Front body of a drive tray; carries its lever and release slider. x from the middle, y from the steel wall's rear face, z from mid-height.
- Bay walls x ±37.2; trays 18 apart.
- Wall front y 0.8, holes 2.8 at x ±31.3, z ±4.3; drive 4 behind the wall.
- Between wall and body, 0.1 foil across x ±33.75, folded forward beyond z ±6.9 to y 10.6.
- Lever: 2.5 pin at x −32.5, y 9; hub z ±4.45; toe 4 high, 7 radius; opens 45°, when the toe's back must stop at x −31. Its 1.2 thick spine reaches back to y 5.45; bars beside its windows at x −13.9, 0.8 and 15.4.
- Lever spring's tail rests at y 5.2.
- Slider: travels 2.5; two barbed legs, x 19.5 to 25.5 at rest, z to ±5.45, their barbs to z ±6.25 and catching at y 4.6; spring 3 across, x 27 to 35.4.
- 45 N from the drive's plug on the lever's toe, toward the drive; air through; V-0.
- 200,000 a year.

PC-ABS V-0 suits a body that needs accurate seats and must be fixed by melting. It is injection moulded, opening along y, with a side pin for the pivot hole.

- At 74 × 16 mm it clears the bay walls by 0.2 mm a side.
- Four 2.5 mm posts go through foil and wall and are melted to 4.4 mm heads. The 45 N on the toe presses the body onto the wall; the posts are pulled only when the lever pushes the tray out. If that too took 45 N, the two nearest the pin would carry it at 4.6 MPa.
- Top and bottom are only about 1.2 mm thick under the foil's folds. Three pillars hold them apart, placed behind the lever's bars where they block little air. Their forked fronts guide the spine in.
- One bar at x −31 to −28 stops the toe and seats the lever spring's tail.
- The pin hole is 2.48 mm, a press fit.
- Notches 8.5 mm long take the slider's 6 mm legs, so their ends set its 2.5 mm travel.
- The corner by the pivot is rounded to 4.5 mm, which lets the lever swing round it.

The part in FreeCAD (millimetres):

```python
"""Bezel."""

import FreeCAD as App
import Part
from FreeCAD import Vector
from math import atan, degrees, radians, tan

SHEET = 0.8
FOIL, FOIL_R = 0.1, 0.4
PLATE_Z = 6.9
HEM_Y = 10.1
RIDGE_Y = 4.3
RISE = 15
HEM_APEX = HEM_Y + (FOIL_R + FOIL / 2) / tan(radians(RISE / 2))
RIDGE_Z = PLATE_Z + FOIL / 2 + (HEM_APEX - RIDGE_Y) * tan(radians(RISE))
MID = RIDGE_Z + FOIL / 2  # height of the foil's ridges over mid-height; the recesses are cut out to it
DRAFT, TAPER = 0.6, 0.1  # degrees, and what they take off a face as deep as the bezel
WALL, RIB, PLAY, FILLET = 1.5, 1.2, 0.25, 0.6
BEZEL_X, BEZEL_Z, BEZEL_BACK, BEZEL_FRONT, BEZEL_R = 37, 8, SHEET + FOIL, 12, 4.5
RECESS_X, RECESS_FRONT = 34, 10.9
ROOM_X, ROOM_Z, FLOOR_Y, AIR_X = BEZEL_X - WALL, 5.7, BEZEL_BACK + WALL, 29.3
STOP_X, STOP_Y = (-31, -28), 5.2
FORK_Y, FORK_MOUTH, FORK_SLOPE = 5.8, 7.4, 30
POST_X = 31.3
POST_Z = 4.3
POST_D = 2.5
HEAD_D = 4.4
HEAD_H = 1.6
POSTS = [(x, z) for x in (-POST_X, POST_X) for z in (-POST_Z, POST_Z)]
PIVOT = (-32.5, 9)  # well forward, so that the open lever's wing stays clear of the next bay
PIN_SEAT = 2.48
LUG_R, LUG_Z = 3, 4.7
LEVER_TIP = 16.1
TOE_R = 6.7
TOE_Z = 2
AIRWAYS, AIRWAY_X, MULLION = 3, (STOP_X[1], LEVER_TIP - RIB), 1  # with the slider's window they open 40% of the front
AIRWAY_PITCH = (AIRWAY_X[1] - AIRWAY_X[0] + MULLION) / AIRWAYS
TRAVEL = 2.5
LEG_X = (19.5, 25.5)
LEG_Z = ROOM_Z - PLAY
BARB_Y = 4.6
PUSHER_X = 27
COIL_D = 3
COIL_L = ROOM_X - TAPER - PUSHER_X


def about(middle, size):
    return middle - size / 2, middle + size / 2


def wedge(xs, ys, zs, dx, dz):
    """A wedge that runs from ys[0] to ys[1], where each side has come in by dx or dz."""
    (x0, x1), (z0, z1) = sorted(xs), sorted(zs)
    (ax, az), (bx, bz) = (0, 0), (dx, dz)
    if ys[0] > ys[1]:
        (ax, az), (bx, bz) = (dx, dz), (0, 0)
    return Part.makeWedge(
        x0 + ax, min(ys), z0 + az, z0 + bz, x0 + bx,
        x1 - ax, max(ys), z1 - az, z1 - bz, x1 - bx,
    )


def block(xs, ys, zs, draft=0, radius=0):
    """A block that runs from ys[0] to ys[1], and narrows that way by the draft."""
    depth = abs(ys[1] - ys[0])
    inset = depth * tan(radians(draft))
    if not radius:
        return wedge(xs, ys, zs, inset, inset)

    # the corners are cones, whose axes stand square to the profile
    axes_x = (min(xs) + radius, max(xs) - radius)
    axes_z = (min(zs) + radius, max(zs) - radius)
    parts = [wedge(axes_x, ys, zs, 0, inset)]
    for x in axes_x:
        for z in axes_z:
            parts.append(Part.makeCone(
                radius, radius - inset, depth, Vector(x, ys[0], z), Vector(0, ys[1] - ys[0], 0)
            ))
    return wedge(xs, ys, axes_z, inset, 0).multiFuse(parts).removeSplitter()


def bezel_body():
    """The bezel's outside, rounded at the pivot's end. Beside the shield, its ends bear on the frame's corners."""
    body = block((-BEZEL_X, BEZEL_X), (BEZEL_FRONT, SHEET), (-BEZEL_Z, BEZEL_Z), DRAFT)
    front_edge = min(body.Edges, key=lambda edge: edge.CenterOfMass.x)
    body = body.makeFillet(BEZEL_R, [front_edge])
    return body.cut(block(about(0, 2 * (RECESS_X + TAPER)), (SHEET, BEZEL_BACK), (-BEZEL_Z, BEZEL_Z)))


def bezel_room():
    """The bezel's hollow, open to the front."""
    side, height, cam = (-BEZEL_X - WALL, STOP_X[0] + WALL), (-ROOM_Z, ROOM_Z), about(0, 2 * (TOE_Z + PLAY + TAPER))
    trough_y, trough_w = FLOOR_Y + COIL_D, COIL_D + 2 * PLAY
    room = (
        block((-ROOM_X, ROOM_X), (BEZEL_FRONT, FLOOR_Y), height, DRAFT, FILLET)
        .fuse(block((side[1], AIR_X + TAPER), (BEZEL_FRONT, BEZEL_BACK), height, DRAFT, FILLET))
        .fuse(block(side, (BEZEL_FRONT, BEZEL_FRONT - BEZEL_R), height, DRAFT))
        .fuse(block(side, (BEZEL_FRONT, PIVOT[1] - TOE_R - PLAY), cam, DRAFT))  # slot for toe and heel
    )

    # a bar that stops the toe and seats the lever's spring; lugs for the pin
    room = room.cut(block(STOP_X, (BEZEL_BACK, STOP_Y), (-PLATE_Z, PLATE_Z), DRAFT))
    for zs in ((LUG_Z - TAPER, PLATE_Z), (TAPER - LUG_Z, -PLATE_Z)):
        room = room.cut(block((side[0], PIVOT[0] + LUG_R), (BEZEL_BACK, BEZEL_FRONT), zs, DRAFT))

    # pillars behind the lever's mullions hold top and bottom apart; their forks lead its spine in
    fork = block((-ROOM_X, ROOM_X), (BEZEL_FRONT, FORK_Y), cam, DRAFT)
    mouth = block((-ROOM_X, ROOM_X), (BEZEL_FRONT, PIVOT[1]), about(0, FORK_MOUTH), FORK_SLOPE)
    for k in range(1, AIRWAYS + 1):
        xs = about(AIRWAY_X[0] + k * AIRWAY_PITCH - MULLION / 2, RIB)
        pillar = block(xs, (BEZEL_BACK, BEZEL_FRONT), (-PLATE_Z, PLATE_Z), DRAFT)
        room = room.cut(pillar.cut(fork).cut(mouth))

    # Trough for the slider's spring
    return (
        room
        .cut(block((AIR_X - TAPER, BEZEL_X), (BEZEL_BACK, trough_y), about(0, trough_w + 2 * RIB), DRAFT))
        .fuse(block((PUSHER_X, PUSHER_X + COIL_L), (trough_y, FLOOR_Y), about(0, trough_w)))
    )


staked = True

# recesses for the shield; the notches whose ends stop the slider
groove_z = PLATE_Z - TAPER
groove = Part.Face(Part.makePolygon([
    Vector(-RECESS_X, BEZEL_BACK + FOIL_R, groove_z),
    Vector(-RECESS_X, BEZEL_BACK, groove_z + FOIL_R),
    Vector(-RECESS_X, BEZEL_BACK - FOIL_R, groove_z),
    Vector(-RECESS_X, BEZEL_BACK, groove_z - FOIL_R),
    Vector(-RECESS_X, BEZEL_BACK + FOIL_R, groove_z),
])).extrude(Vector(2 * RECESS_X, 0, 0))
recesses = (
    block(about(0, 2 * (RECESS_X + TAPER)), (BEZEL_BACK, RECESS_FRONT), (PLATE_Z - TAPER, MID), DRAFT)
    .fuse(block((LEG_X[0], LEG_X[1] + TRAVEL), (BEZEL_BACK, BARB_Y + 2 * TAPER), (LEG_Z, BEZEL_Z), DRAFT))
    .fuse(groove)
)
pin_seat = Part.makeCylinder(PIN_SEAT / 2, 4 * BEZEL_Z, Vector(*PIVOT, -2 * BEZEL_Z))

bezel = (
    bezel_body()
    .cut(recesses)
    .cut(recesses.mirror(Vector(0, 0, 0), Vector(0, 0, 1)))
    .cut(bezel_room())
    .cut(pin_seat)
)

# Posts, whose ends are melted down to domed heads behind the wall
stub = HEAD_H * (3 * HEAD_D ** 2 + 4 * HEAD_H ** 2) / (6 * POST_D ** 2)
post_l = BEZEL_BACK + (0 if staked else stub)
for x, z in POSTS:
    bezel = bezel.fuse(Part.makeCone(
        POST_D / 2, POST_D / 2 - post_l * tan(radians(DRAFT)), post_l,
        Vector(x, BEZEL_BACK, z), Vector(0, -1, 0),
    ))
if staked:
    dome_r = (HEAD_D ** 2 / 4 + HEAD_H ** 2) / (2 * HEAD_H)
    half = degrees(atan(2 * HEAD_H / HEAD_D))  # half the angle from the dome's top to its rim
    for x, z in POSTS:
        head = Part.makeSphere(
            dome_r, Vector(x, dome_r - HEAD_H, z), Vector(0, -1, 0), 90 - 2 * half, 90, 360
        )
        bezel = bezel.fuse(head)

result = bezel.removeSplitter()
Part.show(result)
```
